- Links a hand dial on top of a mower to a gear ring inside its sealed tub, which sets the cutting height.
- Heights above the tub's floor, on the part's own axis, mm.
- Post to turn on: 12 across, tapering to 11.4, 31 tall.
- Mating gear: module 2, 63 teeth, 20 degrees, centres 84 apart, teeth from 1.2 to 9.2. It turns a third as far as the dial.
- Stop block on the floor: radius 12.4 to 15.8, 5.6 high, filling 65.6 degrees. Travel must be 280 degrees.
- Spring leaf: 7 wide, rounded nose, pressing down at radius 14 on top of the gear. It must find a place every 40 degrees.
- Lid: roof at 62.4, bore about 14.5 up to 86.2, with a 14 x 2 O-ring at its top.
- Dial: bore of 12.2 with one flat, from 89.5 up. It must fit one way only.
- Angles from the leaf, anticlockwise from above: stop block from 287.2 to 352.8, gear ring's axis at 164.6. Travel starts at the highest setting and runs anticlockwise. There the dial's flat faces the leaf, and a tooth of the gear ring, marked with a dot, points at this part's axis.
- Forced with 3 N m at the dial.
- The mesh must be right first time. 20,000 a year.

A third of the turn on 63 teeth makes 21 teeth. Gear, shaft, stop and notches become one acetal moulding, 105 mm long, which slides dry on its post.

A rib under the gear, 14 degrees wide, runs against the floor's block and leaves the 280 degrees. The stop sits here, so 3 N m never loads the teeth: at 14.1 mm it is 213 N on 15 mm², or 14 MPa. Nine V notches, 1.5 deep, lie on top of the gear.

Above it a thick column ends in a shoulder 0.3 mm under the lid, so the part cannot rise. The shaft is 14 mm where the O-ring grips, with a chamfered end. A 12 mm stub with one flat takes the dial. It is the weakest section: about 16 MPa of shear at 3 N m.

The core enters from below in three steps and stays closed at the top, so walls remain even and no water gets through. Two dots on the teeth show the mesh.

The model, in CadQuery:

```python
"""Pinion, at the highest setting. Its axis is z, and x points to the leaf; z = 0 is the ground, 118.8 below the top of the tub's floor."""

import math
import cadquery as cq

WALL = 2.8  # of all large mouldings
DRAFT = 1.5
DIAL_X, DIAL_Y = 81, -211
DIAL_STEP = 40
FLOOR_Z = 116
LID_Z = 184
MODULE, PINION_TEETH, CAM_TEETH, GEAR_Z = 2, 21, 63, (120, 128)
SPINDLE_Y = DIAL_Y + math.sqrt((MODULE * (PINION_TEETH + CAM_TEETH) / 2) ** 2 - DIAL_X ** 2)
MESH_ANGLE = math.degrees(math.atan2(DIAL_Y - SPINDLE_Y, DIAL_X))
FLOOR_TOP = FLOOR_Z + WALL
PINION_SHAFT, PINION_COLLAR, PINION_CORE, JOURNAL = 14, 18.6, (9.4, 4.6), (12, 150)  # the pinion's own shaft comes up through the lid; journal: diameter, top
DIAL_STUB = 12
DIAL_FLAT = 2
STUB_Z = (208, 224)
DETENT_R = 14
DETENT_DEPTH = 1.5
STOP_RIB = 7


def lean(height, angle=DRAFT):
    return abs(height) * math.tan(math.radians(angle))


def polar(radius, angle, x=0, y=0):
    return x + radius * math.cos(math.radians(angle)), y + radius * math.sin(math.radians(angle))


def peg(x, y, diameter, z0, z1, angle=1):
    """A round post of that diameter at z0 that narrows toward z1 (widens, if the angle is negative)."""
    way = cq.Vector(0, 0, math.copysign(1, z1 - z0))
    return cq.Workplane(obj=cq.Solid.makeCone(diameter / 2, diameter / 2 - lean(z1 - z0, angle), abs(z1 - z0), cq.Vector(x, y, z0), way))


def turned(profile, angle=360):
    """A body of revolution about z, from (radius, z) corners."""
    return cq.Workplane("XZ").polyline(profile).close().revolve(angle, (0, 0, 0), (0, 1, 0))


def sector(profile, start, end):
    """The same between two angles."""
    return turned(profile, end - start).rotate((0, 0, 0), (0, 0, 1), start)


def gear_outline(teeth, turn):
    """Involute teeth, 20 degrees, with 0.3 of backlash in the pair; the first tooth points along turn."""
    pitch = MODULE * teeth / 2
    base, root, tip = pitch * math.cos(math.radians(20)), pitch - 1.25 * MODULE, pitch + MODULE
    start = max(base, root)

    def unwound(r):
        a = math.acos(min(base / r, 1))
        return math.tan(a) - a

    def half(r):
        return math.degrees((math.pi * MODULE / 2 - 0.15) / (2 * pitch) + unwound(pitch) - unwound(r))

    def at(r, side, k):
        return polar(r, turn + k * 360 / teeth + side * half(r))

    wire = cq.Workplane("XY", origin=(0, 0, GEAR_Z[0])).moveTo(*at(root, -1, 0))
    for k in range(teeth):
        if k:
            wire = wire.lineTo(*at(root, -1, k))
        if start > root:
            wire = wire.lineTo(*at(start, -1, k))
        wire = (
            wire.threePointArc(at(pitch, -1, k), at(tip, -1, k))
            .lineTo(*at(tip, 1, k))
            .threePointArc(at(pitch, 1, k), at(start, 1, k))
        )
        if start > root:
            wire = wire.lineTo(*at(root, 1, k))
    return wire.close()


def flatted_stub(size, top):
    """The stub on the pinion's shaft."""
    foot = STUB_Z[0]
    flat = size / 2 - DIAL_FLAT
    waste = (
        cq.Workplane("XZ")
        .polyline([(flat, foot), (size, foot), (size, top), (flat - lean(top - foot, 0.6), top)])
        .close()
        .extrude(size, both=True)
    )
    return peg(0, 0, size, foot, top, 0.6).cut(waste)


def gear_blank(teeth, hub):
    """Toothed rim under a web, cored from below down to the hub."""
    foot, top = GEAR_Z
    rim = MODULE * (teeth / 2 - 1.25) - 2.2
    core = turned([(hub, foot), (rim, foot), (rim - 0.15, top - 3), (hub + 0.15, top - 3)])
    return gear_outline(teeth, MESH_ANGLE).extrude(top - foot).cut(core)


def timing_mark(teeth, tooth):
    """A dot on a tooth. At the highest setting the cam's one lies between the pinion's two."""
    return peg(*polar(MODULE * (teeth / 2 - 0.4), MESH_ANGLE + tooth * 360 / teeth), 1.6, GEAR_Z[1], GEAR_Z[1] - 0.5, 10)


foot, top, collar = FLOOR_TOP + 0.05, GEAR_Z[1], LID_Z - WALL - 0.3
shoulder, tip = STUB_Z
pinion = (
    gear_blank(PINION_TEETH, 7.5)
    .union(peg(0, 0, 17, foot, top - 2, -1))
    .union(peg(0, 0, PINION_COLLAR, top, collar, 0.6))
    .union(sector([(8, GEAR_Z[0]), (17, GEAR_Z[0]), (17, top - 2), (8, top - 2)], -STOP_RIB, STOP_RIB))
    .union(peg(0, 0, PINION_SHAFT + 0.4, collar, shoulder, 0.5))
    .union(flatted_stub(DIAL_STUB, tip))
)
for z, size in ((shoulder, PINION_SHAFT), (tip, DIAL_STUB - 0.3)):  # lead-ins for the O-ring and the dial
    pinion = pinion.cut(turned([(size / 2 - 0.8, z), (size / 2 + 1, z), (size / 2 + 1, z - 3)]))

notch = (
    cq.Workplane("YZ", origin=(DETENT_R - 4, 0, 0))
    .polyline([(0, top - DETENT_DEPTH), (DETENT_DEPTH + 1, top + 1), (-DETENT_DEPTH - 1, top + 1)])
    .close()
    .extrude(8)
)
for angle in range(0, 360, DIAL_STEP):
    pinion = pinion.cut(notch.rotate((0, 0, 0), (0, 0, 1), angle))
for k in (0, 1):
    pinion = pinion.cut(timing_mark(PINION_TEETH, PINION_TEETH // 2 + k))

# cored from below, in three steps, and closed at the top
pinion = (
    pinion.cut(peg(0, 0, JOURNAL[0] + 0.2, foot, collar - 3, 0.5))
    .cut(peg(0, 0, PINION_CORE[0], collar - 3, shoulder - 3, 0.5))
    .cut(peg(-DIAL_FLAT / 2, 0, PINION_CORE[1], shoulder - 3, tip - 2.5, 0.6))
)

result = pinion
```
